- Contact in an encoder socket: 5 V and data, 0.15 A at most.
- Seven a motor, 350,000 a year.
- Datum: the floor of the socket's well. Plastic, 2.3 mm thick, is moulded round the pin below it.
- Above: a plug contact for 1 mm round pins. The well's rim is 3.3 mm above the floor, and the pin must stay at least 0.5 mm below it.
- Below: on five of the seven, a stranded lead, 0.6 mm over its insulation, is soldered to the part that leaves the plastic.
- The nearest neighbours stand 2.2 mm away, centre to centre.
- Plugging pushes and pulls the pin along its axis; it must not shift.
- Contact has to stay good through years of small signals in damp air.

Small signals need a surface that doesn't tarnish, and 350,000 pins a year need a form without chips. So the pin is headed from brass wire and gilded.

It is 1 mm across and 6.2 mm long. The contact end rises 2.4 mm from the floor, 0.9 mm below the rim. The other end goes down 3.8 mm and leaves 1.5 mm outside the plastic for the solder joint.

A collar, 1.5 mm across and 0.4 mm thick, starts 0.7 mm below the floor. Plastic above and below it takes the plug's pull and push, which a smooth pin would leave to friction. Between neighbouring collars 0.7 mm remains for plastic to flow and insulate.

Both ends are tapered: the upper one over 0.4 mm to enter the plug's contact, the lower over 0.3 mm.

CAD program (FreeCAD, mm):

```python
"""Signal pin."""

import FreeCAD as App
import Part
from FreeCAD import Vector

PIN_D, PIN_COLLAR_D, PIN_COLLAR_T, PIN_COLLAR_SUNK = 1, 1.5, 0.4, 0.7
SIGNAL_PIN = (3.8, 2.4)


def half_section(corners):
    """(radius, z) corners, to be revolved about z."""
    points = [Vector(r, 0, z) for r, z in corners]
    return Part.Face(Part.makePolygon(points + points[:1]))


def pin_section(tail, contact):
    """The socket's floor is z = 0; the collar anchors the pin in the plastic that is moulded round it."""
    r, collar, top, under = PIN_D / 2, PIN_COLLAR_D / 2, -PIN_COLLAR_SUNK, -PIN_COLLAR_SUNK - PIN_COLLAR_T
    return [(0, -tail), (r - 0.15, -tail), (r, 0.3 - tail), (r, under), (collar, under), (collar, top), (r, top),
            (r, contact - 0.4), (r - 0.15, contact), (0, contact)]


pin = half_section(pin_section(*SIGNAL_PIN)).revolve(Vector(0, 0, 0), Vector(0, 0, 1), 360)

result = pin
Part.show(result)
```
